Operators work a robot's four main controls from one side. The controls need a common plate on the sloping side of a 3 mm plastic cover. Datum: the middle of the cover's window; x runs along the robot, y up the slope.

- Cover: window 152 x 38 mm, with four 3.4 mm holes at 166 x 41 mm round it. The surface is flat for 36 mm below and 41 mm above the datum.
- Controls, in this order along x: mode selector (22 mm barrel, front plate 42 x 25 mm), key switch (16 mm barrel, 22 mm collar), main switch (22 mm barrel, 32 mm collar) and reset button (12 mm barrel, 15 mm collar). Each is held by a ring nut from behind, up to 26 mm across flats.
- Gloved fingers must turn one control without moving the next.
- Hand forces only, dry halls. 100 a year.

Turning a switch twists whatever holds it, and a thin plastic cover with four large holes would give. I put the controls in a plate of aluminium 5052-H32, 1.5 mm thick, laser-cut and clear anodised. It stays flat, so it needs no bend.

The plate measures 176 x 50 mm. It covers the window by 12 mm at the ends and 6 mm above and below, and lies wholly on the flat part of the slope. Its four 3.4 mm holes match those of the cover.

The controls stand on the middle line, at x -54, -12, 22 and 63 mm. This leaves 10 mm between selector and key switch, 7 mm between key and main switch, and 17.5 mm before the reset button. On this line the largest ring nut, about 30 mm over its corners, passes inside the 38 mm window. Each hole is 0.3 mm larger than its barrel.

CAD program (build123d, mm):

```python
"""Switch panel."""

from build123d import *

PANEL_T = 1.5
SWITCH_PANEL = (176, 50)
SWITCH_SCREWS = (166, 41)
SWITCHES = {"selector": (-54, 22), "key": (-12, 16), "main": (22, 22), "reset": (63, 12)}  # place along the panel, barrel
CLEAR = {3: 3.4, 4: 4.5, 5: 5.5, 6: 6.6, 8: 9, 10: 11}  # clearance holes


def grid(size, centre=(0, 0)):
    return [(centre[0] + i * size[0] / 2, centre[1] + j * size[1] / 2) for i in (-1, 1) for j in (-1, 1)]


size = SWITCH_PANEL
screws = SWITCH_SCREWS
holes = SWITCHES.values()

with BuildPart() as plate:
    with BuildSketch():
        RectangleRounded(*size, 3)
        with Locations(*grid(screws)):
            Circle(CLEAR[3] / 2, mode=Mode.SUBTRACT)
        for x, barrel in holes:
            with Locations((x, 0)):
                Circle((barrel + 0.3) / 2, mode=Mode.SUBTRACT)
    extrude(amount=PANEL_T)

result = plate.part
```
